The nose of an inspection drone, with camera gimbal, laser scanner and the ends of the propeller guard, hangs on one boom from the hub. Distances are in mm forward of the craft's centre; left and right are as seen from the front.

- Hub clamps: seats for a 15 mm square section, 6 wide, at 48 and 84. A 2 mm dowel enters from below at 48 and sets reach and roll.
- A block is bonded round the boom's front end, flush at 290.
- A controller case is bonded round it from 215 to 262.
- Five leads, 1.5 to 2.5 thick, run inside. They enter from above at 66. Two leave downward and one to the right at 236, and two to the left at 270. Each opening takes a bush made for an 11 mm hole.
- Load: a 100 N sideways push on the guard, acting at 380.
- Dry hangar air.
- Quantity: 40 a year.

The clamps fix a 15 mm square outside, and the leads need a hollow inside, so the boom is square tube with a 1 mm wall, sawn to 258 mm. It runs from 32 to 290.

Suppose the boom alone takes the sideways push. At the outer clamp's face, 100 N × 293 mm over 227 mm³ gives 129 MPa. The worse place is 236, where two 11 mm ports cut the lower and right walls and leave a lopsided section: 100 × 144 over about 70 mm³ gives 206 MPa. 6061-T6 yields at about 240 MPa, so it is enough.

The 2 mm corner radii leave flats exactly 11 mm wide, so the ports are as large as the flats allow. The left port stands 34 mm further forward, which keeps it out of that weakest section. The dowel hole is 2.02 mm, in the lower wall only. All holes are drilled in a jig, and the tube is anodised black.

The part in CadQuery (millimetres):

```python
"""Front boom. Its origin is the middle of its rear end, 32 forward of the craft's centre; x points forward and z up.
Seen from the front, +y (here AFT) is right and -y (here FORE) is left."""

import cadquery as cq

PIN_SNUG = 2.02
HUB_CLAMPS = (48, 84)  # from the centre
BOOM_PORT, BOOM_PORT_D = 66, 11  # leads enter each boom from above, between its clamps
BOOM_W, BOOM_WALL, BOOM_R, BOOM_START = 15, 1, 2, 32
FRONT_END = 290
CASE_PORT = 236
SCANNER_PORT = 270
UP = (0, 0, 1)
DOWN = (0, 0, -1)
AFT = (0, 1, 0)
FORE = (0, -1, 0)


def facing(x, y, z, way):
    """The workplane of a port whose +z points that way, out of the boom."""
    return cq.Workplane(cq.Plane(origin=(x, y, z), xDir=(1, 0, 0), normal=way))


def rounded_bar(width, radius, length):
    """A square bar along x with rounded long edges."""
    return cq.Workplane("YZ").rect(width, width).extrude(length).edges("|X").fillet(radius)


FRONT_BOOM_HOLES = ((BOOM_PORT, UP), (CASE_PORT, DOWN), (CASE_PORT, AFT), (SCANNER_PORT, FORE))
end = FRONT_END
holes = FRONT_BOOM_HOLES

tube = rounded_bar(BOOM_W, BOOM_R, end - BOOM_START).cut(
    rounded_bar(BOOM_W - 2 * BOOM_WALL, BOOM_R - BOOM_WALL, end - BOOM_START)
)
for along, way in holes:  # ways for the leads
    tube = tube.cut(facing(along - BOOM_START, 0, 0, way).circle(BOOM_PORT_D / 2).extrude(BOOM_W))
# the dowel's hole
tube = tube.cut(facing(HUB_CLAMPS[0] - BOOM_START, 0, 0, DOWN).circle(PIN_SNUG / 2).extrude(BOOM_W))

result = tube
```
